- Lower surface of a drone's left wing, from the root at y 100.5 to the tip at y 1,250.
- Datum: x forward, y out from the aircraft's centre, z = 0 on the chord plane, where the upper skin meets it.
- Chord 324 at the root, 298 at y 406, 177 at y 1,100. The section is at most about 4% of chord deep below the plane.
- Ribs, spar and webs bond inside; unsupported strips are up to 55 wide as far as y 545, and wider further out.
- Boom posts, 12 × 16, come through at x 94 and -65, y 406. A connector with a 53 × 12.5 flange sits at x -28, y 406.
- A servo cover, 46 × 60, lies at about x -53, y 665. Its long side follows the aileron's hinge, 4.4° off the span, outer end further aft.
- The aileron fills y 548 to 1,094 behind its hinge and swings 20° each way.
- Mean air load 210 Pa; sun, -20 to 60 °C. 200 a year.

Over a 55 mm strip, 210 Pa bends a 0.6 mm skin with only 0.9 MPa, and it gives about 0.1 mm. On the wider strips further out it relies on its curve, which needs a test. Mass decides, so 0.6 mm it is: ASA sheet, thermoformed over a shallow tool, then routed and painted.

The skin ends 0.09 mm below the chord plane, so the two skins never fight at the nose. Each boom post gets a hole of 13.6 × 17.6 mm, 0.8 mm clear all round; the post takes the bolt's clamping, not the skin. The connector's slot is 55 × 14.5 mm, and the servo opening leaves 0.5 mm round its cover.

At the aileron the skin stops 3 mm ahead of the hinge line. The surface's nose swings toward this side, and the cut gives it room. The cut-out runs 1 mm past the aileron at each end.

The model, in CadQuery:

```python
"""Left wing lower skin."""

import math
import cadquery as cq

GLUE = 0.15  # bond line between a skin and what it holds
SEAM = 0.09  # each half shell ends this far from its parting plane
RUN_OUT = 36  # bodies are faired on past their open ends, and cut there
HALF_SPAN = 1250
ROOT_Y = 100
PLANFORM = ((100, 189, 1.17), (250, 171, 1.06), (406, 154, 1.01), (540, 137, 1), (700, 113, 1), (850, 86, 1), (1000, 49, 1),
            (1100, 12, 1), (1170, -24, 1), (1215, -58, 1), (1240, -88, 0.85), (1250, -112, 0.35))
TRAILING_X = (-135, -169)  # at root and tip
SKIN, EDGE = 0.6, 0.6  # skin of wing and tail; half thickness of the trailing edge
STATIONS = [(k / 12) ** 2 for k in range(13)]
LOWER = (0, 1.1, 2.05, 2.75, 3.15, 3.25, 3.1, 2.78, 2.34, 1.84, 1.29, 0.67, 0)
ROOT_GAP = 0.5
AILERON_Y, AILERON_CHORD, AILERON_SLOPE, AILERON_HORN_Y = (548, 1094), (67, 41), 12.05, 680
BOOM_Y = 406
BOOM_BOLT_X = (94, -65)
BOOM_PLUG_X = -28
INSERT_SIZE = (12, 16)
CONTROL_WEDGE = 15
CONTROL_GAP = 1
HINGE_STRIP = (10, 0.5)
BAY = (46, 60)
SERVO = (30, 10, 35)
SERVO_SHAFT = 7
SERVO_ARM = 15
ARM_PLANE = 18
BAY_FLOOR = SKIN + GLUE
LINK_LENGTH = 50
HORN_BACK = 24
HORN_PIN = (19, -9)
DSUB_FLANGE = 53  # mixed-contact D-sub, shell B, IEC 60807-3
DSUB_WIDTH = 12.5


def sin(degrees):
    return math.sin(math.radians(degrees))


def cos(degrees):
    return math.cos(math.radians(degrees))


def rows_up_to(rows, u):
    """How many rows of a rising table start at or before u."""
    return sum(row[0] <= u for row in rows)


def between(points, u):
    """Straight interpolation in a table of (u, v) whose u rises."""
    k = min(max(rows_up_to(points, u), 1), len(points) - 1)
    (u0, v0), (u1, v1) = points[k - 1], points[k]
    return v0 + (v1 - v0) * (u - u0) / (u1 - u0)


def blend(rows, x):
    """The row at x, on fair curves that pass through the given rows and never overshoot them."""
    k = min(max(rows_up_to(rows, x) - 1, 0), len(rows) - 2)
    step = rows[k + 1][0] - rows[k][0]
    t = (x - rows[k][0]) / step

    def slope(i, column):
        p, q = ((rows[j + 1][column] - rows[j][column]) / (rows[j + 1][0] - rows[j][0]) for j in (max(i - 1, 0), min(i, len(rows) - 2)))
        return 2 * p * q / (p + q) if p * q > 0 else 0

    return [(1 + 2 * t) * (1 - t) ** 2 * rows[k][c] + t * (1 - t) ** 2 * step * slope(k, c)
            + t * t * (3 - 2 * t) * rows[k + 1][c] + t * t * (t - 1) * step * slope(k + 1, c) for c in range(1, len(rows[0]))]


def trailing(y):
    return between([(ROOT_Y, TRAILING_X[0]), (HALF_SPAN, TRAILING_X[1])], y)


def foil_side(nose, tail, table, fullness=1):
    """(x, z) from nose to trailing edge on one side of an aerofoil."""
    chord = nose - tail
    return [(nose - u * chord, t * chord * fullness / 100 + EDGE * u) for u, t in zip(STATIONS, table)]


def wing_side(y, table, wall=0):
    """One side of the wing's section at y, wall inside the skin, with heights counted away from the chord."""
    nose, fullness = blend(PLANFORM, y)
    return [(x, z - wall) for x, z in foil_side(nose - 0.7 * wall, trailing(y) + wall / 2, table, fullness)]


def half_foil(points, y):
    """The lower half of an aerofoil at y, closed along the level of its nose."""
    line = [cq.Vector(x, y, -z) for x, z in points]
    heel = cq.Vector(line[-1].x, y, line[0].z)
    return cq.Wire.assembleEdges([
        cq.Edge.makeSpline(line, parameters=list(range(len(line)))),
        cq.Edge.makeLine(line[-1], heel),
        cq.Edge.makeLine(heel, line[0]),
    ])


def span_stations(start, end):
    """Stations that crowd toward the root, and much more toward the tip."""
    return [start + (end - start) * (cos(30) - cos(30 + 147 * k / 30)) / (cos(30) - cos(177)) for k in range(31)]


def thickness(points, x):
    """Height of one side of an aerofoil at x."""
    nose = points[0][0]
    return blend([(math.sqrt(nose - p), z) for p, z in points], math.sqrt(nose - x))[0]


def wing_under(x, y):
    return -thickness(wing_side(y, LOWER), x)


def aileron_hinge(y):
    return trailing(y) + between(list(zip(AILERON_Y, AILERON_CHORD)), y)


def control_bay(trailing_ends, chords, slope, horn_y, under):
    """Plane of a control surface's servo bay in its panel's frame."""
    first, last = (cq.Vector(x, y, EDGE) for x, y in trailing_ends)
    forward = cq.Vector(cos(slope), 0, sin(slope))
    top = cq.Plane((first + last) / 2, forward, forward.cross(last - first))
    ends = [(p.y, p.x + chord / cos(slope)) for p, chord in zip(map(top.toLocalCoords, (first, last)), chords)]
    a, b = (top.toWorldCoords((x, y, -SKIN - HINGE_STRIP[1] / 2 - 0.05)) for y, x in ends)
    axis = (b - a).normalized()
    pivot = a + axis * ((horn_y - a.y) / axis.y)

    # The horn stands on the surface's lower face
    edge = (last - first).normalized()
    face = top.toWorldCoords((0, 0, -SKIN))
    down = -(top.zDir * cos(CONTROL_WEDGE) + edge.cross(top.zDir) * sin(CONTROL_WEDGE))
    along = down.cross(axis).normalized()
    foot = pivot - down * (pivot - face).dot(down) - along * HORN_BACK
    horn = cq.Plane(foot - axis * (foot - pivot).dot(axis), along, along.cross(axis))
    horn_pin = horn.toWorldCoords((HORN_PIN[0], 0, HORN_PIN[1]))

    # The bay lies in the lower skin, one link's length ahead of the horn
    level = axis.cross(cq.Vector(0, 0, 1)).normalized()
    middle = pivot + level * (LINK_LENGTH - SERVO_SHAFT) - axis * ARM_PLANE
    for _ in range(3):
        x, y = middle.x, middle.y
        normal = cq.Vector(under(x - 25, y) - under(x + 25, y), under(x, y - 25) - under(x, y + 25), 50).normalized()
        ahead = axis.cross(normal).normalized()
        bay = cq.Plane((x, y, (under(x - 27, y) + under(x + 27, y)) / 2), ahead, normal)
        servo = bay.toWorldCoords((SERVO_SHAFT, ARM_PLANE - 5, BAY_FLOOR + SERVO[1] / 2))
        arm = cq.Plane(servo, ahead, axis)
        reach = arm.toWorldCoords((0, SERVO_ARM, 5)) - horn_pin
        middle = middle + level * (LINK_LENGTH - reach.Length) - axis * reach.dot(axis)
    return bay


AILERON_BAY = control_bay([(trailing(y), y) for y in AILERON_Y], AILERON_CHORD, AILERON_SLOPE, AILERON_HORN_Y, wing_under)


def bay_opening(bay):
    turn = math.degrees(math.atan2(-bay.yDir.x, bay.xDir.x))
    return (
        cq.Workplane("XY", origin=(bay.origin.x, bay.origin.y, 0))
        .transformed(rotate=(0, 0, turn))
        .rect(BAY[0] + 1, BAY[1] + 1)
        .extrude(-60)
        .edges("|Z")
        .fillet(4.5)
    )


def aileron_opening():
    y0, y1 = AILERON_Y[0] - CONTROL_GAP, AILERON_Y[1] + CONTROL_GAP
    ahead = 3
    return (
        cq.Workplane("XY")
        .polyline([(-200, y0), (aileron_hinge(y0) + ahead, y0), (aileron_hinge(y1) + ahead, y1), (-200, y1)])
        .close()
        .extrude(-60)
        .edges("|Z")
        .fillet(1.7)
    )


def boom_openings():
    bolts = (
        cq.Workplane("XY")
        .pushPoints([(x, BOOM_Y) for x in BOOM_BOLT_X])
        .rect(INSERT_SIZE[0] + 1.6, INSERT_SIZE[1] + 1.6)
        .extrude(-60)
        .edges("|Z")
        .fillet(1.7)
    )
    plug = cq.Workplane("XY").center(BOOM_PLUG_X, BOOM_Y).slot2D(DSUB_FLANGE + 2, DSUB_WIDTH + 2).extrude(-60)
    return bolts.union(plug)


def wing_room(wall=SKIN):
    """The lower half of the wing, wall inside its skin. It runs on past the root."""
    sections = [half_foil(wing_side(y, LOWER, wall), y) for y in span_stations(ROOT_Y - 3 * RUN_OUT, HALF_SPAN - wall)]
    return cq.Workplane(obj=cq.Solid.makeLoft(sections))


def make_left_wing_lower_skin():
    panel = cq.Workplane("XY", origin=(0, ROOT_Y + ROOT_GAP, -SEAM - 50)).box(500, 1200, 50, centered=(True, False, False))
    return (
        wing_room(0)
        .intersect(panel)
        .cut(wing_room())
        .cut(aileron_opening())
        .cut(boom_openings())
        .cut(bay_opening(AILERON_BAY))
    )


result = make_left_wing_lower_skin()
```
